This part joins a robot's shoulder joint to the tube of its upper arm and lets the arm's wires through. From the joint's face as datum, the joint offers a socket of 120 mm bore with a ledged floor 13 mm deep and eight radial M5 screws 6.5 mm in; on the other side, the aluminium tube, 110 mm outside with a 3 mm wall, begins at 10 mm and has three evenly spaced radial 6 mm holes at 27.5 mm, one of them in line with the joint's axis and midway between two of the screws. Bending or twist peaks at 430 N m and reverses, the joint axes at both ends of the tube must stay parallel, the wires need a 30 mm passage, and 60 are needed a year.

Everything here is round and coaxial, so I turn it from thick 6061-T6 tube and drill it in a jig. The spigot is 119.9 and seats on the socket's floor. The 126 mm flange stays 0.5 mm off the joint's face, so only one pair of faces decides the position.

Bending of 430 N m loads the worst of the eight M5 screws with 2 x 430 / (8 x 0.06) = 1.8 kN in shear, about 126 MPa. Their threads run through the 10 mm wall.

The plug is 103.7 across and 35 long, which leaves 0.15 mm all round for adhesive. In twist the glue sees under 1 MPa. Three pressed dowels clock the tube so that the axes stay parallel, and would carry the twist alone at 2.8 kN each. A bore of 94, widened to 100 at the joint's end, saves weight and passes the wires.

The part in build123d (millimetres):

```python
"""Upper arm root. From a branch's socket into a link tube."""

import math
from dataclasses import dataclass
from build123d import *

EASY = 0.1
TIGHT = 0.02


@dataclass(frozen=True)
class Joint:
    """One size of joint. Its axis is z, with the output below and the cap above; its branch runs along x."""

    name: str
    cover: float  # diameters of barrel and branch, over the cover and over the housing
    cover_neck: float
    barrel: float
    neck: float
    room: float  # cored room round the motor
    front: float  # from the branch's axis to the output face and the cap's edge
    top: float
    dome: float  # rise of the cap's middle
    branch: float  # from the joint's axis to the branch's face and the cables' drop
    drop: float
    slant: float  # of the cap's seam
    skirt: tuple  # where the cover laps over the next one: bore, length
    spigot: tuple  # diameter, depth, screw, count
    bearing: tuple  # crossed rollers: bore, outside, width
    press_ring: tuple  # thickness, screw, count
    gear_room: float
    spline: tuple  # circular spline: outside, width, bolt circle, screw, count
    cup: tuple  # flexspline: outside, length
    boss: tuple  # its boss: bore, outside, thickness, bolt circle, screw, count
    motor: tuple  # stator's outside, its bore, rotor's bore, length
    can: tuple  # motor housing: outside, flange's diameter, its thickness, bolt circle, screw
    leads: tuple  # the motor's three cores: diameter, radius of their slot
    ledge: tuple  # the housing's ledge between gear and motor: thickness, bore
    torque: tuple  # N m: rated, from the motor at 75% efficiency; peak, within what the gear set repeats

    @property
    def seat(self):
        return self.press_ring[0] - self.front

    @property
    def shoulder(self):
        return self.seat + self.bearing[2]

    @property
    def hub(self):
        return self.shoulder - 5

    @property
    def cup_floor(self):
        return self.shoulder + 2

    @property
    def mesh(self):
        return self.cup_floor + self.cup[1]

    @property
    def front_bearing(self):
        return self.mesh + SHAFT_SEAL[2]

    @property
    def shelf(self):
        return self.mesh + self.ledge[0]

    @property
    def stator(self):
        start = self.shelf + PLATE_COLLAR + 2
        return start, start + self.motor[3]

    @property
    def window(self):
        return self.spline[0] / 2 + 4

    @property
    def rear(self):
        return self.stator[1] + MOTOR_BEARING[2] + 2

    @property
    def rear_bearing(self):
        return self.rear - 1 - PRELOAD_SPRING[2] - MOTOR_BEARING[2]

    @property
    def rim(self):
        return self.rear + CAP_SEAT - RIM_DROP


LARGE = Joint("Large", cover=160, cover_neck=150, barrel=150, neck=138, room=138, front=87, top=86, dome=11, branch=87, drop=59, slant=19, skirt=(151, 5.5),
              spigot=(120, 13, 5, 8), bearing=(90, 130, 16), press_ring=(6, 4, 8), gear_room=124, spline=(110, 14, 100, 5, 16), cup=(83, 39),
              boss=(26, 55, 5, 40, 8, 8), motor=(85, 56, 40, 48), can=(90, 109, 4, 100, 4), leads=(2.7, 38), ledge=(12, 80), torque=(270, 430))
PLATE_COLLAR = 2
MOTOR_BEARING = (25, 37, 7)
SHAFT_SEAL = (25, 32, 4)
PRELOAD_SPRING = (32, 36.6, 0.6)
STANDOFF = 14
BOARD = 1.6
CABLE_PLATE = 1.5
RIM_DROP = 8
BOARD_TOP = STANDOFF + BOARD
CAP_SEAT = BOARD_TOP + STANDOFF + CABLE_PLATE
UPPER_TUBE = 110
TUBE_WALL = 3
TUBE_FLANGE = 10
TUBE_PLUG = 35
CUT = Mode.SUBTRACT
HERE = Location()
ALONG_X = Rot(0, 90, 0)
HOLES = []  # the hole table: seat, diameter, depth, counterbore, countersink


def around(d, z, count, start=None):
    """Seats spaced evenly round a cylinder."""
    start = 180 / count if start is None else start
    return [Rot(0, 0, start + 360 * k / count) * Pos(d / 2, 0, z) * ALONG_X for k in range(count)]


def sunk(seats, depth):
    return [seat * Pos(0, 0, -depth) for seat in seats]


def outline(points, radius=0):
    """A sketch through (x, y) or (x, y, corner radius)."""
    area = sum(a[0] * b[1] - a[1] * b[0] for a, b in zip(points, [*points[1:], points[0]]))
    with BuildSketch() as sketch:
        Polygon(*[p[:2] for p in (points if area > 0 else points[::-1])], align=None)
        for x, y, r, *_ in [(*p, radius) for p in points]:
            if r:
                fillet(sketch.vertices().sort_by_distance((x, y, 0))[0], r)
    return sketch.sketch


def turned(points, lead=0.3, mode=Mode.ADD, place=HERE):
    """Revolves a profile of (diameter, z) or (diameter, z, corner radius); square outside corners get a lead-in chamfer."""
    rim = [Vector(p[0] / 2, p[1]) for p in points]
    sense = math.copysign(1, sum(a.cross(b).Z for a, b in zip(rim, rim[1:] + rim[:1])))
    profile = []
    for given, a, b, c in zip(points, rim[-1:] + rim, rim, rim[1:] + rim[:1]):
        into, out = (b - a).normalized(), (c - b).normalized()
        size = min(lead, 0.6 * (b - a).length, 0.6 * (c - b).length)
        if size and b.X and len(given) == 2 and sense * into.cross(out).Z > 0.999:
            profile += [(p.X, p.Y) for p in (b - into * size, b + out * size)]
        else:
            profile.append((b.X, b.Y, *given[2:]))
    revolve(place * Plane.XZ.location * outline(profile), Axis.Z.located(place), mode=mode)


def holes(d, seats, depth, counterbore=None, countersink=0):
    """Holes at the seats; counterbore is (diameter, depth), countersink its diameter at 90 degrees."""
    HOLES.extend((seat, d, depth, counterbore, countersink) for seat in seats)
    mouth = [(d, 0)]
    if counterbore:
        mouth = [(counterbore[0], 0), (counterbore[0], -counterbore[1]), (d, -counterbore[1])]
    if countersink:
        mouth = [(countersink, 0), (d, (d - countersink) / 2)]
    with BuildPart(mode=Mode.PRIVATE) as drill:
        turned([(0, 0), *mouth, (d, -depth), (0, -depth)], 0)
    with Locations(*seats):
        add(drill.part, mode=CUT)


def socket_seats(s, d, face, way):
    """The radial screws round a socket on the z axis, whose mouth is at face and which runs that way from it."""
    return around(d, face + way * 1.3 * s.spigot[2], s.spigot[3])


def tube_pin_seats(tube):
    """Three dowels clock each end in its tube, so that the joints' axes are parallel, and back up the glue"""
    return around(tube, TUBE_FLANGE + TUBE_PLUG / 2, 3, 0)


s = LARGE
tube = UPPER_TUBE

d, depth, screw, _ = s.spigot
plug, flange, top = tube - 2 * TUBE_WALL - 0.3, max(tube, d + 6), TUBE_FLANGE + TUBE_PLUG
bores = [(tube - 16, top)] + ([(tube - 16, 5), (d - 20, 5)] if tube - 16 != d - 20 else [])
with BuildPart() as part:
    turned([(d - 20, -depth), (d - EASY, -depth), (d - EASY, 0.5), (flange, 0.5), (flange, TUBE_FLANGE), (plug, TUBE_FLANGE), (plug, top), *bores], 0.5)
    holes(screw, socket_seats(s, d, 0, -1), 11)
    holes(6 - TIGHT, sunk(tube_pin_seats(tube), TUBE_WALL), 6)

result = part.part
```
